- Lower body of a pool-floor cleaner: carries the wheels and collects dirt under a flat filter. 30,000 a year.
- Datum: pool floor z = 0, x tailward from the middle.
- Cover: meets it at z 45, outline 378 x 258 mm.
- Filter: 288 x 195 mm, corner radius 45, lies at z 54.
- Sealed box: 144 x 84 mm, hangs through the middle down to z 17, in pool water.
- Wheels: 102 x 30 mm, centres x 98, z 51, inner faces y ±112; axle seats 7 mm, shoulders y ±119.
- Roller fork: x -170, seat z 25, 7 mm stem, 3 mm dowel at y -9.5.
- Two inlet flaps, 148 mm long, hinged at x ±127.8, z 26.
- Cover's catch bar at x -185, z 45 to 49; latch key at the tail, z 15 to 29, 24 mm wide.
- Two ballast bars, 90 x 15 x 15 mm, low at the sides.
- Two scrapers under the floor, x ±94, each held by four hooks of 8 x 2 mm.
- Two drain flaps under the floor, x -156, y ±45, each held by two 3 mm studs.
- Lifted with 5 litres inside: 43 N at each end.
- Sun, chlorine.

So many neighbours at fixed places call for one moulding, and sun and chlorine point to ASA. Walls are about 3 mm.

A ring wall up to z 54 carries the filter's edge. Inside it stands an open shaft, 153 x 93 mm, which leaves the sealed box over 3 mm all round; a ledge in it holds the filter's clasps. Dirt stays between the two walls.

Water enters through two slots of 140 x 16 mm. Their lips reach 1.5 mm below the underside, to 8.5 mm off the floor, and small rods beside them are the flaps' hinges. Bosses 14 mm across carry the axles out from the wheel wells.

At the nose two claws reach over the cover's bar. With 21 N each at the tip, 7.6 mm off the middle of a 7.2 x 1.8 mm stem, they see about 12 MPa. Two ribs behind the latch's hole stop its key from being pushed too far. Slides form the axle bosses, the claws and the latch's hole; everything else is formed along z.

CAD program (build123d, mm):

```python
"""Tub."""

import functools
import math
from build123d import *
from build123d.topology import SkipClean

WALL = 3
DRAFT, RIB_DRAFT = 1.0, 0.6
PILOT = {2.2: 1.75, 2.9: 2.3, 3.5: 2.8}  # holes for thread-forming screws
CLEAR = {2.2: 2.4, 2.9: 3.2, 3.5: 3.8}
FLOOR_Z, SEAM_Z, CREASE_Z, LEDGE_Z = 10, 45, 81, 101
NOSE_X, TAIL_X, HALF_WIDTH, WIDEST_X, FULL = -190, 188, 129, 10, (2.8, 3.5)
SKIRT_DRAFT = 1.5
FLARE, LEDGE_FLARE, FLARE_X = 8, 13.5, (35, 125, 165)  # the fenders stand out: from, most, to
LEDGE_ROW = (LEDGE_Z, -166, 177, 123, (2.95, 3.4), 10, 0)
ARCH = [(32.5, 0), (34.5, 42), (38, 66), (45, 87), (56, 99), (74, 106), (98, 108.5), (119, 107), (136, 101), (147, 91), (152, 72), (153.5, 42), (155, 0)]
HORN = [(2, 44), (16, 46), (27, 51.5), (35, 63), (42.6, 80)]  # the seam sweeps up into the wheel arch
WELL_Y = 108
TONGUE_H, TONGUE_IN, TUB_WALL, SEAM_GAP = 5, 1.7, 3.4, 0.25
WAIST = [(FLOOR_Z, 9), (11, 7.2), (13.5, 6.5), (30, 6), (33, 4.4), (36, 1), (39, -3)]  # z, inset: the tub is drawn in round the nose and the tail
FLANK = [(9, 4), (1, 18), (-15, 30), (-36, 39), (-50, 50)]  # where the nose's hollow runs out on each side
BASIN_L, BASIN_W, BASIN_R, BASIN_Z = 288, 195, 45, 54  # the filter fits either way round
SHAFT_L, SHAFT_W, SHAFT_R, CATCH_Z, CATCH = 153, 93, 10, 39, 1.2  # the open shaft that takes the sealed unit, and its ledge
INLET_X, INLET_L, INLET_W, INLET_Z, INLET_LIP, INLET_WALL = 114, 140, 16, 24, 1.5, 2
VALVE_X = 127.8
VALVE_R = 2
VALVE_HEEL = 7
VALVE_OPEN = 60
JAW_Y = 60
BAY_L = 6.4
BAY_W = 8.6
SCRAPER_X = 94
SCRAPER_HOOKS, HOOK_W, HOOK_T = (-66, -24, 24, 66), 8, 2
DRAIN_AT = (-156, 45)
DRAIN_STUDS = [(7, -12), (7, 12)]
DRAIN_SLOT, DRAIN_SLOTS = (5, 8), [(-7, y) for y in (-11, 0, 11)]
WEIGHT_AT = (-22, 106.5)
WEIGHT_SIZE = (90, 15, 15)
WEIGHT_HOLES = (-30, 30)
LATCH_W = 24
LATCH_T = 2.5
LATCH_PLAY = 0.4
KEY_X = 181.2
KEY_Z = (15, 29)
KEY_TRAVEL, KEY_STOP_Y, KEY_STOP_Z = 5.2, 7, 24  # two ribs stop the key while the leg is under 20 MPa
BAIL_X = (-187.4, -182.6)
BAIL_Y = 13.5
CLAW_X, CLAW_Z, CLAW_Y, CLAW_T = (-186.2, -175), (49.3, 54.5), 6.5, 1.8
WHEEL_X = 98
WHEEL_R = 51
AXLE_SEAT_D = 7
AXLE_BOSS_Y = 119
ROLLER_X = -170
STEM_D, STEM_H, DOWEL_Y, POCKET_X, POCKET_L, POCKET_Z = 7, 10, -9.5, -168, 26, 25
NOTCH_W, NOTCH_H = 41, 2.5


def tan(angle):
    return math.tan(math.radians(angle))


def sin(angle):
    return math.sin(math.radians(angle))


def cos(angle):
    return math.cos(math.radians(angle))


def up(z):
    return Plane.XY.offset(z)


def down(z):
    """A sketch plane at height z that extrudes downward; its y is turned round."""
    return Plane((0, 0, z), x_dir=(1, 0, 0), z_dir=(0, 0, -1))


def both_sides(spots):
    return sorted({(x, side * y) for x, y in spots for side in (-1, 1)})


SIDES = (-1, 1)
ON = (Align.CENTER, Align.CENTER, Align.MIN)
VALVE_Z, BAYS = INLET_Z + VALVE_R, both_sides([(end * VALVE_X, JAW_Y) for end in SIDES])
CLIP_Y = WELL_Y - WALL - 0.1


def posts(spots, d, tip, root, mode=Mode.ADD, draft=RIB_DRAFT):
    """Upright round posts, d across at the height tip, which widen toward root."""
    wide = d / 2 + abs(root - tip) * tan(draft)
    with Locations(*[(x, y, min(tip, root)) for x, y in spots]):
        Cone(*((d / 2, wide) if tip < root else (wide, d / 2)), abs(root - tip), align=ON, mode=mode)


def holes(spots, d, z0, z1, mode=Mode.SUBTRACT):
    with Locations(*[(x, y, min(z0, z1)) for x, y in spots]):
        Cylinder(d / 2, abs(z1 - z0), align=ON, mode=mode)


def pilots(spots, screw, mouth, floor, mode=Mode.SUBTRACT):
    """Drafted holes for thread-forming screws, with a lead-in."""
    posts(spots, PILOT[screw] + 0.1 - 2 * abs(mouth - floor) * tan(RIB_DRAFT), floor, mouth, mode)
    posts(spots, PILOT[screw], mouth + math.copysign(0.4, floor - mouth), mouth, mode, 40)


def ribs(spots, length, width, tip, root, mode=Mode.ADD, draft=RIB_DRAFT):
    """Upright ribs or slots, length (x) by width (y) at the height tip, which widen toward root."""
    grow = 2 * abs(root - tip) * tan(draft)
    ends = lambda x, y: [Wire.make_rect(length + g, width + g, Plane((x, y, z))) for z, g in ((tip, 0), (root, grow))]
    add([Solid.make_loft(ends(x, y), ruled=True) for x, y in spots], mode=mode)


def plan(z, nose, tail, half, full, widest, tilt, inset=0.0, drop=0.0):
    points = []
    for angle in range(0, 360, 10):
        c, s = cos(angle), sin(angle)
        n, reach = (full[1], tail - widest) if c > 0 else (full[0], widest - nose)
        r = (abs(c) ** n + abs(s) ** n) ** (-1 / n)
        x = widest + (reach - inset) * r * c
        points.append(Vector(x, (half - inset) * r * s, z - drop - x * tan(tilt)))
    return points


def flared(row, inset, flare, drop=0.0):
    """A plan that stands out at the fenders."""
    start, most, end = FLARE_X
    share = lambda x: sin(90 * max(min((x - start) / (most - start), (end - x) / (end - most)), 0)) ** 1.5
    return [p + Vector(0, math.copysign(flare * share(q.X), p.Y), 0) for p, q in zip(plan(*row, inset, drop), plan(*row))]


def rim(z, inset):
    """The plan of the seam."""
    return flared((z, NOSE_X, TAIL_X, HALF_WIDTH, FULL, WIDEST_X, 0), inset, FLARE)


def hoop(points):
    return Wire([Edge.make_spline(points, periodic=True, parameters=list(range(len(points) + 1)))])


def bow(points, floor):
    """A curve through points in an upright plane, closed down to the height floor."""
    feet = [(*p[:2], floor) for p in (points[-1], points[0])]
    return Wire([Edge.make_spline(points, parameters=list(range(len(points)))), *Wire.make_polygon([points[-1], *feet, points[0]], close=False).edges()])


def inward(points, depth):
    """An arch of points, moved toward its inside."""
    near = [(points[max(k - 1, 0)], points[min(k + 1, len(points) - 1)]) for k in range(len(points))]
    return [(u + depth * (b[1] - a[1]) / math.dist(a, b), v - depth * (b[0] - a[0]) / math.dist(a, b)) for (u, v), (a, b) in zip(points, near)]


def stack(*runs):
    """One solid from lofts that stand on each other, with a crease or a flat ledge where they meet."""
    flanks = [f for run in runs for f in Solid.make_loft(run).faces() if f.geom_type != GeomType.PLANE]
    ledges = [Face(a[-1], [b[0]]) for a, b in zip(runs, runs[1:]) if a[-1] is not b[0]]
    return Solid(Shell([*flanks, *ledges, Face(runs[0][0]), Face(runs[-1][-1])])).fix()


def skirt(inset, z0, z1):
    return Solid.make_loft([hoop(rim(z, inset + (z - SEAM_Z) * tan(SKIRT_DRAFT))) for z in (z0, z1)])


def chamfer_cone(depth):
    """The cover's sloping band, from its crease to its ledge, run on both ways; it stands up straighter at the fenders."""
    inset, drop = 0.75 * depth, 0.8 * depth
    crease, ledge = rim(CREASE_Z - drop, inset + (CREASE_Z - SEAM_Z) * tan(SKIRT_DRAFT)), flared(LEDGE_ROW, inset, LEDGE_FLARE, drop)
    eaves, top = (hoop([a + (b - a) * share for a, b in zip(crease, ledge)]) for share in (-0.6, 2.8))
    return stack([hoop(rim(10, -25)), eaves], [eaves, top])


def sculpted(make):
    """The lofted faces of a sculpted piece are left unmerged."""
    @functools.wraps(make)
    def piece():
        with SkipClean():
            return make()
    return piece


def wheel_well(grow, side, y):
    """The room of a wheel, outward from y; its arch and back wall have draft."""
    arch = lambda reach: inward(ARCH, (HALF_WIDTH - reach) * tan(RIB_DRAFT) - grow)
    wall = Plane((0, side * (y - grow), WHEEL_R), z_dir=(0, side * cos(RIB_DRAFT), -sin(RIB_DRAFT)))
    return Solid.make_loft([bow([(x, side * reach, z) for x, z in arch(reach)], -5) for reach in (90, 150)], ruled=True).split(wall, Keep.TOP)


def horn(grow, side):
    edge = [*inward(HORN, -grow)[:-1], (HORN[-1][0] + 2 * grow, HORN[-1][1] + 7 * grow)]
    return Solid.make_loft([bow([(x, side * y, z) for x, z in edge], SEAM_Z - 5) for y in (112, 142)], ruled=True)


def bowl(depth, thick, z1):
    """The tub as one solid up to z1, depth under its skin and thick under its upper band."""
    rows = [hoop(rim(z + depth * (1 if z < 20 else 0.5), inset + depth)) for z, inset in WAIST]
    with BuildPart() as body:
        add(stack(rows[:3], rows[2:4], rows[3:], [rows[-1], hoop(rim(z1 + 5, -5))]))
        for side in SIDES:
            edge = [(x + depth, side * (HALF_WIDTH + 2), z + depth) for x, z in FLANK]
            back = [(70, edge[0][1], edge[-1][2] + 10), (70, edge[0][1], edge[0][2])]
            flank = Wire([Edge.make_spline(edge), *Wire.make_polygon([edge[-1], (edge[-1][0], *back[0][1:]), *back, edge[0]], close=False).edges()])
            add(Solid.extrude(Face(flank), (-14, -side * 24, -12)))
        add(Solid.make_loft([hoop(rim(z, thick + (SEAM_Z - z) * tan(DRAFT))) for z in (FLOOR_Z + depth, z1)]), mode=Mode.INTERSECT)
    return body.part


def basin_outline(grow):
    with BuildSketch() as outline:
        RectangleRounded(BASIN_L + 2 * grow, BASIN_W + 2 * grow, BASIN_R + grow)
    return outline.sketch


def valve_stop(end):
    """The rib on which the heel of an open inlet flap comes to lie."""
    under = lambda s: (VALVE_X - s * cos(VALVE_OPEN) - VALVE_R * sin(VALVE_OPEN), VALVE_Z + s * sin(VALVE_OPEN) - VALVE_R * cos(VALVE_OPEN))
    (x0, z0), (x1, z1), wall = under(-VALVE_HEEL - 1), under(-2), INLET_X + (INLET_W + INLET_WALL) / 2
    with BuildPart() as body:
        with BuildSketch(Plane.XZ):
            Polygon(*[(end * x, z) for x, z in [(x0 + 0.3, FLOOR_Z + 1), (wall, FLOOR_Z + 1), (wall, z1), (x1, z1), (x0, z0)]][::-end], align=None)
        extrude(amount=3, both=True)
        ribs([(0, 0)], 300, 1.8, INLET_Z, FLOOR_Z, Mode.INTERSECT)
    return body.part


def valve_rod():
    """The rod for one jaw of an inlet flap, between two cheeks; it is the y axis."""
    with BuildPart() as body:
        with BuildSketch(Plane.XZ):
            Circle(BAY_L / 2)
            Rectangle(BAY_L, VALVE_R + 0.5, align=(Align.CENTER, Align.MAX))
        extrude(amount=BAY_W / 2 + INLET_WALL - 0.1, both=True)
        Box(2 * BAY_L, BAY_W, 2 * BAY_L, mode=Mode.SUBTRACT)
        Cylinder(VALVE_R, BAY_W, rotation=(90, 0, 0))
    return body.part


def claws():
    """Two ribs behind the nose, whose tips reach over the nose catch."""
    (tip, back), (under, top), throat, root = CLAW_X, CLAW_Z, BAIL_X[1] + LATCH_PLAY, POCKET_Z + 1
    with BuildPart() as body:
        with BuildSketch(Plane.XZ):
            Polygon((back + 0.3, root), (back, top), (throat - 1, top), (tip, under + 1.5), (tip, under), (throat, under - 0.05), (throat, SEAM_Z),
                    (NOSE_X + 2, SEAM_Z), (NOSE_X + 2, 38), (throat, 32), (throat, root), align=None)
        extrude(amount=BAIL_Y, both=True)
        ribs(both_sides([(tip, CLAW_Y)]), 40, CLAW_T, top, root, Mode.INTERSECT)
    return body.part


def key_hole():
    """The opening in the tub's tail for the key of the latch."""
    with BuildPart() as body:
        with BuildSketch(Plane((KEY_X - LATCH_T - 1, 0, sum(KEY_Z) / 2), x_dir=(0, 1, 0), z_dir=(1, 0, 0))):
            RectangleRounded(LATCH_W + 2 * LATCH_PLAY, KEY_Z[1] - KEY_Z[0], LATCH_PLAY)
        extrude(amount=40, taper=-RIB_DRAFT)
    return body.part


@sculpted
def make_tub():
    inside = FLOOR_Z + WALL
    inlets, stem = [(end * INLET_X, 0) for end in SIDES], [(ROLLER_X, 0)]
    pegs = both_sides([(WEIGHT_AT[0] + x, WEIGHT_AT[1]) for x in WEIGHT_HOLES])
    with BuildPart() as room:
        add(bowl(WALL, TUB_WALL, 125), clean=False)
        add([wheel_well(WALL, side, WELL_Y) for side in SIDES], mode=Mode.SUBTRACT)
        with BuildSketch(up(FLOOR_Z)):
            with Locations((POCKET_X - 3.5, 0)):
                RectangleRounded(POCKET_L + 2 * WALL + 7, NOTCH_W + 2 * WALL + 2, 4)
        extrude(amount=POCKET_Z + WALL - FLOOR_Z, taper=DRAFT, mode=Mode.SUBTRACT)
    with BuildPart() as basin:  # the wall that the filter lies on
        extrude(up(FLOOR_Z + 1) * basin_outline(0), BASIN_Z - FLOOR_Z - 1, taper=RIB_DRAFT)
        with BuildSketch(down(BASIN_Z)):
            add(basin_outline(-WALL + 0.3))
        extrude(amount=BASIN_Z - FLOOR_Z, taper=RIB_DRAFT, mode=Mode.SUBTRACT)
    with BuildPart() as liners:  # the liners of the wheel wells are cut from this
        with Locations((WHEEL_X - 3, 0, SEAM_Z)):
            Box(140, 300, 75, align=ON)
        add(skirt(WALL + 2 * SEAM_GAP, SEAM_Z - 1, 125), mode=Mode.INTERSECT)
        add(chamfer_cone(WALL + SEAM_GAP + 0.1), mode=Mode.INTERSECT)
    with BuildPart() as tub:
        add(bowl(0, 0, SEAM_Z), clean=False)
        add(skirt(TONGUE_IN, SEAM_Z - 2, SEAM_Z + TONGUE_H))
        add([skirt(0.1, SEAM_Z, 100) & horn(0, side) for side in SIDES])
        add(liners.part)
        add(room.part, mode=Mode.SUBTRACT)
        add([wheel_well(0, side, WELL_Y) for side in SIDES], mode=Mode.SUBTRACT)
        add(basin.part)

        # The shaft for the sealed unit, with a ledge for the filter's clasps
        with BuildSketch(up(FLOOR_Z + 1)):
            RectangleRounded(SHAFT_L + 2 * WALL + 0.4, SHAFT_W + 2 * WALL + 0.4, SHAFT_R + WALL)
        extrude(amount=BASIN_Z - FLOOR_Z - 1, taper=RIB_DRAFT)
        with BuildSketch(down(BASIN_Z)):
            RectangleRounded(SHAFT_L + 0.3, SHAFT_W + 0.3, SHAFT_R + 0.15)
        extrude(amount=BASIN_Z - CATCH_Z - 5, taper=RIB_DRAFT, mode=Mode.SUBTRACT)
        with BuildSketch(down(CATCH_Z + 5)):
            RectangleRounded(SHAFT_L, SHAFT_W, SHAFT_R)
        extrude(amount=4, taper=math.degrees(math.atan(CATCH / 4)), mode=Mode.SUBTRACT)
        with BuildSketch(up(FLOOR_Z)):
            RectangleRounded(SHAFT_L + 0.8, SHAFT_W + 0.8, SHAFT_R + 0.4)
        extrude(amount=CATCH_Z - FLOOR_Z, taper=RIB_DRAFT, mode=Mode.SUBTRACT)
        with BuildSketch(up(CATCH_Z)):
            RectangleRounded(SHAFT_L - 2 * CATCH, SHAFT_W - 2 * CATCH, SHAFT_R - CATCH)
        extrude(amount=2, mode=Mode.SUBTRACT)

        # Inlets, with rods and stops for their flaps, and slots for the scrapers
        ribs(inlets, INLET_W + 2 * INLET_WALL, INLET_L + 2 * INLET_WALL, INLET_Z, FLOOR_Z + 1)
        ribs(inlets, INLET_W + 2 * INLET_WALL, INLET_L + 2 * INLET_WALL, FLOOR_Z - INLET_LIP, FLOOR_Z, draft=5)
        ribs(BAYS, BAY_L + 2 * INLET_WALL, BAY_W + 2 * INLET_WALL, INLET_Z, FLOOR_Z + 1)
        ribs(inlets, INLET_W, INLET_L, INLET_Z, FLOOR_Z - INLET_LIP, Mode.SUBTRACT)
        ribs(BAYS, BAY_L, BAY_W, INLET_Z, FLOOR_Z, Mode.SUBTRACT)
        with Locations(*[(x, y, VALVE_Z) for x, y in BAYS]):
            add(valve_rod())
        add([valve_stop(end) for end in SIDES])
        ribs([(end * SCRAPER_X, y) for end in SIDES for y in SCRAPER_HOOKS], HOOK_T + 0.2, HOOK_W + 0.2, inside, FLOOR_Z, Mode.SUBTRACT)

        # Claws for the nose catch; hole and stops for the key of the latch
        ribs([(NOSE_X, 0)], 12, 2 * (BAIL_Y + 1), SEAM_Z, SEAM_Z + TONGUE_H + 1, Mode.SUBTRACT, 5)
        add(claws())
        add(key_hole(), mode=Mode.SUBTRACT)
        ribs(both_sides([(KEY_X - LATCH_T - KEY_TRAVEL - 4, KEY_STOP_Y)]), 8, 1.6, KEY_STOP_Z, FLOOR_Z + 1)

        # Drains from the clean room round the basin, and pegs for the trim weights
        x, y = DRAIN_AT
        ribs(both_sides([(x + u, y + v) for u, v in DRAIN_SLOTS]), *DRAIN_SLOT, inside, FLOOR_Z, Mode.SUBTRACT)
        holes(both_sides([(x + u, y + v) for u, v in DRAIN_STUDS]), 3.2, FLOOR_Z, inside)
        posts(pegs, 6.5, inside + WEIGHT_SIZE[2] - 0.2, inside - 1)
        pilots(pegs, 3.5, inside + WEIGHT_SIZE[2] - 0.2, inside)

        # The roller's pocket notches the nose
        with BuildSketch(up(FLOOR_Z)):
            with Locations((POCKET_X, 0)):
                RectangleRounded(POCKET_L, NOTCH_W + 2, 2)
        extrude(amount=POCKET_Z - FLOOR_Z, taper=DRAFT, mode=Mode.SUBTRACT)
        ribs([(POCKET_X - 15, 0)], 20, NOTCH_W, FLOOR_Z + NOTCH_H, FLOOR_Z - 1, Mode.SUBTRACT, 10)
        posts(stem, STEM_D + 5, POCKET_Z + STEM_H + WALL, POCKET_Z + 1)
        posts(stem, STEM_D, POCKET_Z + STEM_H, POCKET_Z, Mode.SUBTRACT)
        holes(stem, CLEAR[3.5], POCKET_Z + STEM_H, POCKET_Z + STEM_H + WALL)
        holes([(ROLLER_X, DOWEL_Y)], 3.2, POCKET_Z, POCKET_Z + WALL)

        for side in SIDES:  # bosses of the stub axles
            with BuildSketch(Plane((WHEEL_X, side * (WELL_Y - 1), WHEEL_R), z_dir=(0, side, 0))):
                Circle(AXLE_SEAT_D / 2 + 3.5)
            extrude(amount=AXLE_BOSS_Y - WELL_Y + 1, taper=DRAFT)
            with BuildSketch(Plane((WHEEL_X, side * (CLIP_Y - 1), WHEEL_R), z_dir=(0, side, 0))):
                Circle((AXLE_SEAT_D - 0.08) / 2)
            extrude(amount=20, mode=Mode.SUBTRACT)
    return tub.part


result = make_tub()
```
